The flap couples the end of a robot's drive link to the linkage that guides it. It stays upright while it travels round a 2.5 mm radius, 730 times a minute.

Take the hinge line as datum, with x outward from the robot's mid-plane. Above the line hangs a 0.7 mm panel, swinging from 18° to 60° off plumb. Its edge runs from x 4.2 to 26.8, apart from a window between x 13.2 and 22.8 that is open to 4.2 mm from the line. The drive link arrives through that window at the robot's front, and at the rear it comes from the other side and only its end stands in the window: a level sheet, 0.7 mm thick, with a tongue 4.4 mm wide centred at x 18.4, 1.6 mm above the line. Beyond your plate the tongue has a 0.6 mm hook on its outer side.

It has to hold 0.7 N sideways and go together without a fastener. Yearly need: 200,000.

The link's tongue lies above the hinge line, so the flap needs an ear that stands up inside the panel's window. The ear runs from x 14.4 to 22.2 and is 4 mm high, which leaves 0.6 mm or more at its sides.

Its slot is 4.6 by 0.8 mm, 0.2 and 0.1 mm over the tongue. Tongue and hook together measure 5 mm, so the flap goes on at a slant and can't slip off once it hangs square. At least 1.3 mm of sheet is left round the slot.

Below the line the flap spans x 4.2 to 26.8 and reaches 2.6 mm down at its inner end and 2.2 mm at its outer one, enough to bond a hinge on both sides of the ear. It deepens toward a 3.1 mm hole under the ear. Nothing goes through this hole and the joint holds without it, so it can be left out of the die. Flat 0.7 mm PET from a die suits all this, and one shape serves every corner when turned over.

The model, in CadQuery:

```python
"""End flap. About its hinge: X across the robot, Y up. The drive link's tongue hooks into its ear."""

from math import cos, radians, sin
import cadquery as cq

X = cq.Vector(1, 0, 0)
Z = cq.Vector(0, 0, 1)
SHEET = 0.7
FABRIC = 0.1
GAP = 0.15
SKIN = (SHEET + FABRIC) / 2  # from the middle of a panel to the middle of the web on it
HOLE = 3.1
HIP_Z = 17
LINK_Z = HIP_Z + GAP + SHEET / 2  # middle of the drive link's level sheet
TONGUE_X = 18.4
TONGUE_W = 4.4
SLOT_PLAY = 0.1
END_TOP = 30.8
UPPER, UPPER_ANGLE, KNEE, LOWER, LOWER_ANGLE = 7.6, 35, 3, 7.5, 52  # from hinge to hinge, and from the plumb line
UPPER_WAY = cq.Vector(0, sin(radians(UPPER_ANGLE)), -cos(radians(UPPER_ANGLE)))
LOWER_WAY = cq.Vector(0, -sin(radians(LOWER_ANGLE)), -cos(radians(LOWER_ANGLE)))
KNEE_TOP = UPPER_WAY * UPPER - X.cross(UPPER_WAY) * 2 * SKIN
KNEE_LOW = KNEE_TOP - Z * KNEE
FLAP_TOP = KNEE_LOW + LOWER_WAY * LOWER + X.cross(LOWER_WAY) * 2 * SKIN
END_OUT = 26.8
FLAP_IN = 4.2
SLOT_IN = 13.2
SLOT_OUT = 22.8
FLAP_HOLE, FLAP_EAR = (16.4, -1.7), 4


def plate(corners):
    """A sheet about the XY plane, from corners (x, y) or (x, y, radius)."""
    body = (
        cq.Workplane("XY")
        .workplane(offset=-SHEET / 2)
        .polyline([c[:2] for c in corners])
        .close()
        .extrude(SHEET)
    )
    for x, y, radius in (c for c in corners if len(c) > 2):
        body = body.edges(cq.selectors.NearestToPointSelector((x, y, 0))).fillet(radius)
    return body


ear = [(SLOT_OUT - 0.6, -GAP), (SLOT_OUT - 0.6, FLAP_EAR, 1.2), (SLOT_IN + 1.2, FLAP_EAR, 1.2), (SLOT_IN + 1.2, -GAP)]
flap = plate([(FLAP_IN, -GAP), (FLAP_IN, -2.6, 1), (8, -2.8, 2), (FLAP_HOLE[0], -6.2, 4), (END_OUT, -2.2, 1), (END_OUT, -GAP), *ear])
slot = cq.Workplane("XY", origin=(TONGUE_X, LINK_Z - END_TOP - FLAP_TOP.z, 0)).box(
    TONGUE_W + 2 * SLOT_PLAY, SHEET + SLOT_PLAY, 2 * SHEET
)
hole = cq.Workplane("XY", origin=(*FLAP_HOLE, 0)).cylinder(2 * SHEET, HOLE / 2)

result = flap.cut(slot).cut(hole)
```
